- Lid over the service opening in the top of a drone's hub, through which a 120 mm square circuit board is lifted out.
- The opening is 184 mm across, in a flat plate. Datum: its centre.
- Six M3 nuts are fixed in the plate at 98.5 mm radius, the first at 30° from the aft axis, then every 60°. The drone's screws into metal go in with liquid thread-locker.
- A cable grommet's flange begins 105.5 mm aft of the centre. A battery tray lies 23 mm above the plate.
- Keeps ash, dew and dropped screws off live 44 V parts. It carries no flight load.
- 150 a year.

Live parts lie below, so the lid should not conduct, and a tool dropped on it should not crack it. Polycarbonate sheet does both, and a flat disc needs only cutting. But liquid thread-locker can crack polycarbonate round its screws. So these six go in without it, and have a dry nylon patch on the thread instead. A patch grips for about five refits, and then the screws are replaced.

The disc is 208 mm across. It overlaps the opening by 12 mm all round, which covers the nuts and makes a long path for ash, and it stays 1.5 mm short of the grommet. The six holes are 3.4 mm for M3, with 3.8 mm of material left to the edge.

One millimetre is enough, since the lid carries nothing and is held every 60°. With button heads it takes under 3 mm of the 23 mm below the tray.

CAD program (CadQuery, mm):

```python
"""Top cover."""

import cadquery as cq

CLEAR = {1.6: 1.9, 2.5: 2.9, 3: 3.4, 4: 4.5, 5: 5.5}
TOP_COVER_D = 208
TOP_COVER_T = 1

result = (
    cq.Workplane("XY")
    .circle(TOP_COVER_D / 2)
    .extrude(TOP_COVER_T)
    .faces(">Z")
    .workplane(origin=(0, 0, TOP_COVER_T))
    .polarArray(98.5, 30, 360, 6)
    .hole(CLEAR[3])  # for screws with a dry nylon patch: liquid thread-locker can crack polycarbonate
)
```
